A camera platform needs its idle-side bearing, and the pan servo below needs one of its two clamp jaws. One piece should do both jobs.

Measure from the pan axis, the seam plane and the clamp's underside: x forward, y up, z outward.

The servo's case spans x -6.1 to 16.7 with a half-width of 6.1; whole widths run from 11.8 to 12.5. Its tabs span x -10.85 to 21.45, y 2.6 to 5.1.

The facing jaw spans x -12.9 to 23.5, y 0 to 10.5. Its spigots cross the seam plane by 2 mm, 0.85 inside that outline. They hold 1.6 mm blind holes at x = -9.7 and 20.3, y = 7, ending at z = -6.

The platform's ear has a 4.9 mm hole at x = 28, y = 27, between z = 17.0 and 18.8. It loads the bearing with up to 5 N. The platform's plate passes 7 mm from that axis, and its lower part reaches z = 13.6 between the arms.

Dry indoor use; 100,000 a year.

The bearing turns slowly under 5 N, so a pin moulded in one with the arm will do. PA6 slides well enough on a plastic ear, and injection moulding along the tilt axis forms pin, arm and jaw in a straight pull.

The pin is 4.6 mm across, which leaves 0.3 mm of play in the ear. A shoulder 0.4 mm high keeps the ear off the arm, with 0.4 mm of end play. The load acts about 1.3 mm from the shoulder, so the bending stress is 5 x 1.3/9.6 = 0.7 MPa.

The arm is 2.1 mm thick, with its inner face at z = 14.1, 0.5 mm clear of the platform.

Sockets that end 2.5 mm from the seam plane take the spigots with 0.05 mm of play a side and do not bottom. The jaw stops 0.25 mm short of the seam plane, so it closes on the servo. Two 2 x 12 tapping screws pass 2.2 mm holes from counterbores seated at z = 7.2, and end 1.2 mm short of the blind holes' floors.

The model, in CadQuery:

```python
"""Pin half. Built with z outward, then mirrored in the seam plane: the finished part lies at negative z, and is the left half as seen looking forward."""

import cadquery as cq
from math import acos, atan2, cos, dist, radians, sin, tan

DRAFT = 1  # degrees, on the mouldings' deep walls
LEAN = tan(radians(DRAFT))
LEAD_IN, ROOT_R = 0.3, 0.4  # chamfer at mouths and ends, radius of inside corners
CASE_L = 22.8
CASE_W = 12.2
CASE_END = 6.1  # output axis to the nearer end
CASE_MID = CASE_L / 2 - CASE_END
TAB_SPAN, TAB_T = 32.3, 2.5
TAB_PITCH = 27.8
EJECTOR_D = 4
MARK_DEPTH = 0.15
TILT_X, TILT_H = 28, 27
CLAMP_L, CLAMP_OUT, CLAMP_H, CLAMP_R = 36.4, 9.2, 10.5, 2.4
CLAMP_FRONT, CLAMP_REAR = CASE_MID + CLAMP_L / 2, CASE_MID - CLAMP_L / 2
CLAMP_BEVEL, BEVEL_DRAFT = 2, 6  # top rear edge; it runs out toward the flank
LEDGE_OUT, LEDGE_H, CREASE_H = 12.2, 8.1, 12.3
ARM_OUT, ARM_T, ARM_EDGE = 16.2, 2.1, 0.5
FLANK_FOOT, FLANK_TOP, FLANK_R = 12, 13, 1  # inner side of the flank
TIP_R, THROAT_R, KNEE_R = 5.3, 2, 4
KNEE, BACK_ANGLE = (13, 30.1), 37.3
WINDOW_FRONT, WINDOW_H, WINDOW_TOP_L, WINDOW_R = 17.8, (13.6, 23), 4.9, 1.2
GUSSET_PITCH, GUSSET_T, GUSSET_H = 14.6, 1.4, 5.1
SERVO_PLAY = 0.25
GROOVE_H = 5.1  # the grooves' upper side, which rests on the tabs
SEAM_GAP = 0.5  # the halves close on the servo and not on each other, for cases 11.8 to 12.5 wide
SEAM = SEAM_GAP / 2
JAW_L = 3  # each end of the window's floor bears on the case, where its end wall backs it
CRUSH = 0.05  # the tapered ribs give way by this
CRUSH_RIB_R = (0.1, 0.45)  # at the seam and at the groove's floor; it wedges the tab up against the groove's upper side
SPIGOT_L = 2
SPIGOT_RIM = 0.8
SOCKET_FLOOR = SPIGOT_L + SEAM_GAP
RELIEF, RELIEF_H, RELIEF_R = 1.4, (1.6, 8.8), 0.3  # cores out the side wall
BLOCK_RELIEF = (26, 4.8)  # cores out the end blocks
CLAMP_SCREW_PITCH, CLAMP_SCREW_SEAT, CLAMP_RECESS_D = 30, 7.2, 4.1
CLAMP_SCREW_H = 7
CLEAR_D = 2.2
PIVOT_D, PIVOT_L, SHOULDER_D, SHOULDER_T = 4.6, 2.9, 6.8, 0.4
ARM_MARK = (17.5, 26.5)  # ejector's mark inside the pin's arm
CLAMP_SCREWS = [(CASE_MID + side * CLAMP_SCREW_PITCH / 2, CLAMP_SCREW_H) for side in (-1, 1)]


def round_corners(sketch, radius, *points):
    for point in points:
        corner = cq.selectors.NearestToPointSelector((*point, 0))
        sketch = sketch.reset().vertices(corner).fillet(radius)
    return sketch.reset()


def edges_at(part, z):
    """The edges that lie in the level z."""
    return part.edges().filter(lambda edge: all(abs(edge.positionAt(t).z - z) < 1e-4 for t in (0, 0.5, 1)))


def tangent_point(centre, r, point, side):
    """Where a line from the point touches the circle, on its left (1) or right (-1) as seen from the centre."""
    angle = atan2(point[1] - centre[1], point[0] - centre[0]) + side * acos(r / dist(centre, point))
    return (centre[0] + r * cos(angle), centre[1] + r * sin(angle))


def yoke_outline():
    """Clamp and arm, seen along the tilt axis."""
    pivot, throat = (TILT_X, TILT_H), (CLAMP_FRONT, TILT_H - TIP_R)
    heel = (CLAMP_REAR, KNEE[1] - (KNEE[0] - CLAMP_REAR) * tan(radians(BACK_ANGLE)))
    crown = tangent_point(pivot, TIP_R, KNEE, -1)
    outline = (
        cq.Sketch()
        .segment(crown, KNEE)
        .segment(heel)
        .segment((CLAMP_REAR, 0))
        .segment((CLAMP_FRONT, 0))
        .segment(throat)
        .segment((TILT_X, throat[1]))
        .arc((TILT_X + TIP_R, TILT_H), crown)
        .assemble()
    )
    outline = round_corners(outline, CLAMP_R, (CLAMP_REAR, 0), (CLAMP_FRONT, 0))
    outline = round_corners(outline, THROAT_R, throat)
    return round_corners(outline, KNEE_R, KNEE)


def yoke_section():
    """(y, z) section through clamp, ledge, flank and arm."""
    top, inside = TILT_H + 2 * TIP_R, ARM_OUT - ARM_T
    flank = [(CLAMP_H + FLANK_FOOT * LEAN, FLANK_FOOT), (FLANK_TOP, inside)]
    ledge = [(CREASE_H, ARM_OUT), (LEDGE_H, LEDGE_OUT), (LEDGE_H - (LEDGE_OUT - CLAMP_OUT) * LEAN, CLAMP_OUT)]
    start = (-CLAMP_R, SEAM)
    section = cq.Sketch().polygon(
        [start, (CLAMP_H, SEAM), *flank, (top, inside), (top, ARM_OUT), *ledge, (-CLAMP_R, CLAMP_OUT), start]
    )
    section = round_corners(section, FLANK_R, *flank)
    return round_corners(section, ROOT_R, ledge[2])


def spigot_outline(rim, level):
    """The clamp's face at the seam, less a rim; the servo's window parts it in two."""
    return (
        cq.Workplane("XY", origin=(0, 0, level))
        .moveTo(CLAMP_REAR + CLAMP_R, 0)
        .lineTo(CLAMP_FRONT - CLAMP_R, 0)
        .tangentArcPoint((CLAMP_R, CLAMP_R))
        .lineTo(CLAMP_FRONT, CLAMP_H)
        .lineTo(CLAMP_REAR + CLAMP_BEVEL, CLAMP_H)
        .lineTo(CLAMP_REAR, CLAMP_H - CLAMP_BEVEL)
        .lineTo(CLAMP_REAR, CLAMP_R)
        .tangentArcPoint((CLAMP_R, -CLAMP_R))
        .close()
        .offset2D(-rim)
    )


def yoke_pockets(face):
    """All that is open toward the seam: the servo's window, the tabs' grooves, the reliefs and the rear bevel. face: the level at which the grooves begin."""
    floor, mouth = CASE_W / 2, min(face, SEAM)
    grown = SERVO_PLAY + 2 * (floor - face) * LEAN
    window = (CASE_L + SERVO_PLAY + 2 * (floor - mouth) * LEAN, 2 * CLAMP_H)
    window_at = (CASE_MID, CLAMP_H / 2, mouth)
    groove = (TAB_SPAN + grown, TAB_T + grown)
    groove_at = (CASE_MID, GROOVE_H - (TAB_T + SERVO_PLAY) / 2, face)

    pockets = (
        cq.Workplane("XY", origin=window_at)
        .rect(*window)
        .extrude(floor - mouth, taper=DRAFT)
        .faces(">Z")
        .edges()
        .fillet(ROOT_R)
    )
    pockets = pockets.union(cq.Workplane("XY", origin=groove_at).rect(*groove).extrude(floor - face, taper=DRAFT))
    block_relief = cq.Sketch().rect(*BLOCK_RELIEF).vertices().fillet(2 * ROOT_R).reset()
    pockets = pockets.union(
        cq.Workplane("XY", origin=(CASE_MID, GROOVE_H, face))
        .placeSketch(block_relief)
        .extrude(floor - face, taper=DRAFT)
    )
    for (length, width), origin in ((window, window_at), (groove, groove_at)):
        pockets = pockets.union(
            cq.Workplane("XY", origin=origin)
            .rect(length + 2 * LEAD_IN, width + 2 * LEAD_IN)
            .extrude(2 * LEAD_IN, taper=45)
        )
    for side in (-1, 1):  # crush ribs
        foot = cq.Vector(CASE_MID + side * TAB_PITCH / 2, GROOVE_H - TAB_T + CRUSH - CRUSH_RIB_R[1], SEAM)
        pockets = pockets.cut(cq.Workplane(obj=cq.Solid.makeCone(*CRUSH_RIB_R, floor - SEAM, foot)))
    pockets = pockets.union(  # clear of the case between the jaws
        cq.Workplane("XY", origin=(CASE_MID, CLAMP_H / 2, floor))
        .rect(CASE_L - 2 * JAW_L, 2 * CLAMP_H)
        .extrude(SERVO_PLAY)
    )
    pockets = pockets.union(
        cq.Workplane("XY", origin=(CASE_MID, sum(RELIEF_H) / 2, floor))
        .rect(CASE_L - RELIEF, RELIEF_H[1] - RELIEF_H[0])
        .extrude(RELIEF)
        .edges("|Z")
        .fillet(ROOT_R)
        .faces(">Z")
        .edges()
        .fillet(RELIEF_R)
    )
    return pockets.union(
        cq.Workplane("XY", origin=(CLAMP_REAR, CLAMP_H, 0))
        .polygon(4, 2 * CLAMP_BEVEL)
        .extrude(FLANK_FOOT, taper=BEVEL_DRAFT)
    )


def spigot_socket():
    socket = spigot_outline(SPIGOT_RIM, 0).extrude(SOCKET_FLOOR)
    return socket.union(spigot_outline(SPIGOT_RIM - LEAD_IN, SEAM).extrude(2 * LEAD_IN, taper=45))


def yoke_blank():
    """What both halves share."""
    half = cq.Workplane("XY").placeSketch(yoke_outline()).extrude(ARM_OUT, taper=DRAFT)
    half = half.intersect(
        cq.Workplane("YZ", origin=(-CLAMP_L, 0, 0)).placeSketch(yoke_section()).extrude(2 * CLAMP_L)
    )
    low, high = WINDOW_H
    knee = WINDOW_FRONT - WINDOW_TOP_L
    half = half.cut(
        cq.Workplane("XY", origin=(0, 0, ARM_OUT - ARM_T))
        .polyline(
            [
                (WINDOW_FRONT, low),
                (WINDOW_FRONT, high),
                (knee, high),
                (knee - (high - low) / tan(radians(BACK_ANGLE)), low),
            ]
        )
        .close()
        .extrude(ARM_T)
        .edges("|Z")
        .fillet(WINDOW_R)
    )
    half = edges_at(half, ARM_OUT).filter(lambda edge: edge.Center().y > CREASE_H + ARM_EDGE).fillet(ARM_EDGE)
    half = edges_at(half, CLAMP_OUT).filter(lambda edge: edge.Center().y < GUSSET_H + ARM_EDGE).fillet(ARM_EDGE)
    for side in (-1, 1):  # gussets under the ledge
        half = half.union(
            cq.Workplane("YZ", origin=(CASE_MID + side * GUSSET_PITCH / 2 - GUSSET_T / 2, 0, 0))
            .polyline([(GUSSET_H, CLAMP_OUT), (LEDGE_H, CLAMP_OUT), (LEDGE_H, LEDGE_OUT)])
            .close()
            .extrude(GUSSET_T)
        )
    return half


half = yoke_blank().cut(spigot_socket()).cut(yoke_pockets(SOCKET_FLOOR))

for diameter, length in ((SHOULDER_D, SHOULDER_T), (PIVOT_D, PIVOT_L)):
    half = half.union(cq.Workplane("XY", origin=(TILT_X, TILT_H, ARM_OUT)).circle(diameter / 2).extrude(length))
half = edges_at(half, ARM_OUT + PIVOT_L).chamfer(LEAD_IN)
half = edges_at(half, ARM_OUT + SHOULDER_T).edges(cq.selectors.RadiusNthSelector(0)).fillet(LEAD_IN)

half = half.cut(cq.Workplane("XY").pushPoints(CLAMP_SCREWS).circle(CLEAR_D / 2).extrude(CLAMP_OUT))
depth = ARM_OUT - CLAMP_SCREW_SEAT
for x, y in CLAMP_SCREWS:
    recess = cq.Solid.makeCone(
        CLAMP_RECESS_D / 2, CLAMP_RECESS_D / 2 + depth * LEAN, depth, cq.Vector(x, y, CLAMP_SCREW_SEAT)
    )
    half = half.cut(cq.Workplane(obj=recess))

half = half.cut(
    cq.Workplane("XY", origin=(*ARM_MARK, ARM_OUT - ARM_T)).circle(EJECTOR_D / 2).extrude(MARK_DEPTH)
)

result = half.mirror("XY")
```
